Design the outer segment of a prosthetic thumb. Everything is measured from its only pivot: Y toward the end, Z to the back, X along the axis.

It turns on a tongue 6.4 mm wide with a 4.9 mm eye radius, and must carry the pin: 4 mm shank, head 5.2 × 3.4 × 1.2 mm with the long side upright, 10.8 mm from head to barbs. It bends from 0 to 55° toward -Z. The inner segment's nose overhangs the pivot to Y 4.8.

A 1 mm closing cord comes in at Z -6.8 with 50 N at full effort, and a 1.5 mm elastic at Z 5.3. Both end here in knots of 3.2 mm, which a technician must be able to tie and which must not touch the held object.

A rubber strip, 1.5 mm thick, 9 mm wide and about 19 mm long, will be stuck on. The index finger meets the thumb from a direction turned 25° toward +X. Quantity: 200 a year.

The rear is a fork, 7.0 mm wide inside, because the neighbour is a tongue. One cheek keys the pin's head and the other catches its barbs. A square-shouldered notch clears the overhanging nose and butts on it when straight. The bevel underneath takes 27.5°, half of the travel.

Both strings end in a 4.6 mm tunnel that opens on the back and buries the 3.2 mm knots away from the grip. The cord's channel starts with a 3.5 mm bend at the stop face and climbs from the underside into that tunnel.

The end closes like an egg at about Y 23. The rubber gets its own seat, which follows the flat underside and curls up round the end at 8.3 mm radius through 105°. The seat is turned by 25° so that the rubber faces the index finger.

I print it in PLA on its flat, 9 mm below the pivot, so that the layers run along the cord's pull.

CAD program (CadQuery, mm):

```python
"""Thumb tip."""

import math
import cadquery as cq

PLAY = 0.3  # beside a tongue, and on a pivot's diameter
END_PLAY = 0.3  # under the barbs of a snap pin
KEYWAY_PLAY = 0.1  # over the barbs, on their way in
GAP = 0.4  # under the neighbour's overhanging nose
SEAT = 0.5  # round a tongue: it turns on its pin, clear of its socket, which only backs it up in a knock
BUTT = 0.05  # between the stop faces of a straight digit
FAR = 60  # length of a cut that goes right through
UP, DOWN = (0, 0, 1), (0, 0, -1)
JOINT_PIN = dict(d=4, flats=3.4, head=5.2, head_t=1.2, corner=1.2, grip=10.8, barb=4.9, barb_l=1.4, barb_w=1.6)
CORD_WAY = 2
ELASTIC_WAY = 2.2
MOUTH_BEND, MOUTH_WAY = 3.5, 1.9  # at a hinge, a cord's channel also turns down to its stop face: radius and width of that bend
THUMB_OUTER = dict(flex=55, tongue=6.4, eye=4.9, cheek=5.4, above=5.3, below=6.8)
TUNNEL = 4  # the tunnel that buries the knots; the thumb's is cut 0.6 wider
GRIP = 1.5
THUMB_END = 23.5
THUMB_TIP_ROWS = [(-8, 8.8, -9.6, 8.6, 0.8, 2), (0.5, 10.2, -10.2, 8.8, 0.8, 1.9), (9, 9.2, -10.6, 8.3, 0.6, 1.8), (16, 7.6, -10.4, 6.8, 0.2, 1.9)]
THUMB_TIP_FLAT = -9
THUMB_GRIP = dict(flat=THUMB_TIP_FLAT, start=11, curl=13.4, radius=8.3, arc=105)
THUMB_GRIP_TURN = 25  # the thumb swings in from the side, so its pad is turned to face the index finger's
THUMB_NOTCH = [(0, 4.8 + BUTT), (2.6, 5.9), (4.6, 6), (5.5, 4.9), (7.2, 0), (8.2, -6.8)]
THUMB_TUNNEL = [(0, 8.5, 3.4), (0, 13.5, 5.3), (0, 22, 8.4)]
THUMB_TIP_CORD = [(0, 2, -THUMB_OUTER["below"]), (0, 6.5, -6.2), (0, 10.8, -2.4), (0, 12.4, 3.8)]
THUMB_TIP_ELASTIC = [(0, 1, THUMB_OUTER["above"]), (0, 9.6, 3.9)]


def row_at(rows, y):
    """The row at y, on smooth curves through the given rows."""
    k = max(0, min(len(rows) - 2, sum(r[0] <= y for r in rows) - 1))
    a, b = rows[k], rows[k + 1]
    before, after = rows[max(k - 1, 0)], rows[min(k + 2, len(rows) - 1)]
    h = b[0] - a[0]
    t = (y - a[0]) / h
    slopes = [((b[i] - before[i]) / (b[0] - before[0]), (after[i] - a[i]) / (after[0] - a[0])) for i in range(len(a))]
    return [(1 + 2 * t) * (1 - t) ** 2 * u + t * (1 - t) ** 2 * h * p + t * t * (3 - 2 * t) * v + t * t * (t - 1) * h * q
            for u, v, (p, q) in zip(a, b, slopes)]


def even(rows, count):
    """Rows at even steps, for a loft that doesn't bulge."""
    return [row_at(rows, rows[0][0] + (rows[-1][0] - rows[0][0]) * k / (count - 1)) for k in range(count)]


def oval(y, half, low, high, mid, full, full_below=2.5):
    """A closed section across Y; a fullness of 2 is an ellipse, less is a pointed arch."""
    points = []
    for k in range(16):
        s, c = math.sin(k * math.pi / 8), -math.cos(k * math.pi / 8)
        power, rise = (full, high - mid) if c > 0 else (full_below, mid - low)
        reach = (abs(s) ** power + abs(c) ** power) ** (-1 / power)
        points.append(cq.Vector(half * s * reach, y, mid + rise * c * reach))
    return cq.Wire.assembleEdges([cq.Edge.makeSpline(points, periodic=True, parameters=list(range(17)))])


def segment_skin(rows, end):
    """The skin of a digit's segment; it closes at end like an egg."""
    rows = even(rows, 7)
    y, half, low, high, mid, full = rows[-1]
    lean = (rows[-2][1] / half - 1) / (y - rows[-2][0])
    for angle in (22, 42, 58, 72, 84):
        run = (end - y) * math.sin(math.radians(angle))
        f = math.cos(math.radians(angle)) * (1 - lean * run)
        rows.append((y + run, half * f, mid + (low - mid) * f, mid + (high - mid) * f, mid, full))
    return cq.Solid.makeLoft([oval(*row) for row in rows])


def pipe(points, d):
    """A round channel through points."""
    points = [cq.Vector(*p) for p in points]
    if len(points) == 2:
        way = points[1] - points[0]
        return cq.Solid.makeCylinder(d / 2, way.Length, points[0], way)
    path, across, rings = cq.Edge.makeSpline(points), cq.Vector(1, 0, 0), []
    count = 2 * len(points)
    for k in range(count + 1):
        way = path.tangentAt(k / count)
        across = (across - way * across.dot(way)).normalized()
        plane = cq.Plane(path.positionAt(k / count), across, way)
        rings.append(cq.Workplane(plane).circle(d / 2).val())
    return cq.Solid.makeLoft(rings)


def bent_pipe(points, d, radius):
    """A round channel in straight runs and round bends."""
    path = cq.Wire.makePolygon(points).fillet(radius)
    start = cq.Plane(points[0], normal=points[1] - points[0])
    return cq.Workplane(start).circle(d / 2).sweep(path)


def mirrored(half):
    """A whole symmetric outline from its right half."""
    return [(-u, v) for u, v in half[:0:-1]] + half


def behind_seam(half, z, reach=14):
    """All that lies behind a symmetric seam, from z upwards."""
    edge = half[-1][1]
    return (
        cq.Workplane("XY", origin=(0, 0, z))
        .spline(mirrored(half))
        .lineTo(reach, edge)
        .lineTo(reach, -FAR)
        .lineTo(-reach, -FAR)
        .lineTo(-reach, edge)
        .close()
        .extrude(FAR)
    )


def flexion_room(hinge, depth=25):
    """The wedge under a pivot that a segment ahead of it gives up. The two wedge faces meet at full flexion."""
    lean = depth * math.tan(math.radians(hinge["flex"] / 2))
    return (
        cq.Workplane("YZ")
        .polyline([(0, 0), (lean, -depth), (-depth, -depth), (-depth, 0)])
        .close()
        .extrude(FAR, both=True)
    )


def disc(radius, x0, x1):
    """A cylinder on a pivot's axis."""
    return cq.Workplane(cq.Plane((min(x0, x1), 0, 0), DOWN, (1, 0, 0))).circle(radius).extrude(abs(x1 - x0))


def head_seat(pin):
    """Where a pin's head bears, measured from the middle of its hinge."""
    return (pin["head_t"] + pin["grip"] - END_PLAY + pin["barb_l"]) / 2 - pin["head_t"]


def pin_seat(pin, depth=5):
    """The keyed recess for a pin's head, and its bore, which ends in the recess where its barbs open. They only snap through the far side."""
    shank, barb, end = (pin["d"] + PLAY) / 2, pin["barb"] / 2 + PLAY, pin["grip"] - END_PLAY
    # pins stand with their heads upright, so that both prongs take the cords' pull edgewise
    bearing = cq.Workplane(cq.Plane((head_seat(pin), 0, 0), UP, (1, 0, 0)))
    recess = (
        bearing.rect(pin["head"] + PLAY, pin["flats"] + PLAY)
        .extrude(depth)
        .edges("|X")
        .fillet(pin["corner"] + PLAY / 2)
    )
    bore = bearing.circle(shank).extrude(-end)
    barb_room = bearing.workplane(offset=-end).circle(barb).extrude(-depth)
    # two shallow grooves along the bore, on its unloaded sides, through which the barbs pass freely
    keyways = bearing.rect(pin["barb"] + KEYWAY_PLAY, pin["barb_w"] + PLAY).extrude(-pin["grip"] / 2)
    return recess.union(bore).union(barb_room).union(keyways)


def cord_mouth(hinge):
    """How far from its pivot the cord leaves a segment."""
    return hinge["below"] * math.tan(math.radians(hinge["flex"] / 2))


def mouth_corner(hinge):
    """How far from its pivot the channel turns down, so that its bend ends on the stop face."""
    half = math.radians(hinge["flex"] / 2)
    return cord_mouth(hinge) + MOUTH_BEND * (math.tan(half) - math.tan(half / 2))


def round_lip(hinge, inside):
    """The bend in which a cord slides at a shut hinge, on the segment ahead of its pivot.
    inside is a point further along the channel."""
    half = math.radians(hinge["flex"] / 2)
    corner = cq.Vector(0, mouth_corner(hinge), -hinge["below"])
    inward, out = (cq.Vector(*inside) - corner).normalized(), cq.Vector(0, -math.cos(half), -math.sin(half))
    return bent_pipe([corner + inward * 2, corner, corner + out * 3], MOUTH_WAY, MOUTH_BEND)


def forked(skin, flat, notch, hinge):
    """A skin with a fork at its rear: two cheeks that carry a joint pin and sweep back along the nose."""
    inner = hinge["tongue"] / 2 + PLAY
    room = (
        behind_seam(notch, -GAP)
        .union(flexion_room(hinge))
        .cut(disc(hinge["cheek"], inner, 13))
        .cut(disc(hinge["cheek"], -inner, -13))
        .union(disc(hinge["eye"] + SEAT, -inner, inner))
    )
    above_flat = cq.Workplane("XY", origin=(0, 0, flat)).rect(2 * FAR, 2 * FAR).extrude(FAR)
    return cq.Workplane(obj=skin).intersect(above_flat).cut(room).cut(pin_seat(JOINT_PIN, depth=7))


def grip_band(thickness, flat, start, curl, radius, arc):
    """A band on a pad's seat, which runs along the tip's flat and curls up round its end."""

    def on_bend(r, turn):
        angle = math.radians(turn - 90)
        return curl + r * math.cos(angle), flat + radius + r * math.sin(angle)

    outer = radius + thickness
    return (
        cq.Workplane("YZ")
        .moveTo(start, flat)
        .lineTo(curl, flat)
        .threePointArc(on_bend(radius, arc / 2), on_bend(radius, arc))
        .lineTo(*on_bend(outer, arc))
        .threePointArc(on_bend(outer, arc / 2), on_bend(outer, 0))
        .lineTo(start, flat - thickness)
        .close()
        .extrude(FAR, both=True)
    )


part = forked(segment_skin(THUMB_TIP_ROWS, THUMB_END), THUMB_TIP_FLAT, THUMB_NOTCH, THUMB_OUTER)
grip_y = THUMB_TIP_ROWS[-1][0]
part = part.cut(grip_band(3 * GRIP, **THUMB_GRIP).rotate((0, grip_y, 0), (0, grip_y, 1), -THUMB_GRIP_TURN))
for points, d in ((THUMB_TUNNEL, TUNNEL + 0.6), (THUMB_TIP_CORD, CORD_WAY), (THUMB_TIP_ELASTIC, ELASTIC_WAY)):
    part = part.cut(cq.Workplane(obj=pipe(points, d)))
part = part.cut(round_lip(THUMB_OUTER, THUMB_TIP_CORD[1]))

result = part
```
